A steel plate behind a server card's board is drawn up by springs to back the processor. This part passes that force to the board and keeps the plate away from live parts.

- The processor on the other face is 35 mm square; the force should reach the board within its outline.
- Capacitors sit on the board behind the middle of the processor. Leave them an opening of at least 22 x 22 mm and at least 0.7 mm of height.
- Force: 129 N nominal, 150 N at most, steady for years.
- The plate and all between it and the board may stand 2.67 mm behind the board; the plate and its lining use 1.7 mm of this.
- Electrically insulating, self-extinguishing, up to about 80 °C.
- One per card, 50,000 a year.

The capacitors leave only a border to press on, so the part is a square frame. Its outside matches the processor at 35 mm, and its window is 24 mm, which leaves bars 5.5 mm wide.

That gives 35² - 24² = 649 mm² of bearing face. At 150 N the pressure is 0.23 MPa, low enough that creep in a plastic should not matter.

Of the 2.67 mm behind the board 0.97 mm is free. A thickness of 0.8 mm clears the capacitors' 0.7 mm and keeps 0.17 mm in hand for tolerances.

The material is flame-retardant polycarbonate sheet, which insulates and stands the temperature. The shape is a plain outline in flat sheet, so a steel-rule die cuts it and no mould is needed. All corners have a 3 mm radius, inside and out, which keeps the thin bars from tearing at the window's corners.

The model, in OpenSCAD:

```openscad
// Insulator.

$fn = 96;

CPU_W = 35;
SPACER_T = 0.8;
SPACER_WINDOW = 24;
SPACER_R = 3;

eps = 0.01;

module rounded_square(w, r) {
    offset(r = r)
        square(w - 2 * r, center = true);
}

module window() {
    translate([0, 0, -eps])
        linear_extrude(SPACER_T + 2 * eps)
            rounded_square(SPACER_WINDOW, SPACER_R);
}

// A frame between backplate and board, round the capacitors behind the processor
module frame() {
    difference() {
        linear_extrude(SPACER_T)
            rounded_square(CPU_W, SPACER_R);
        window();
    }
}

frame();
```
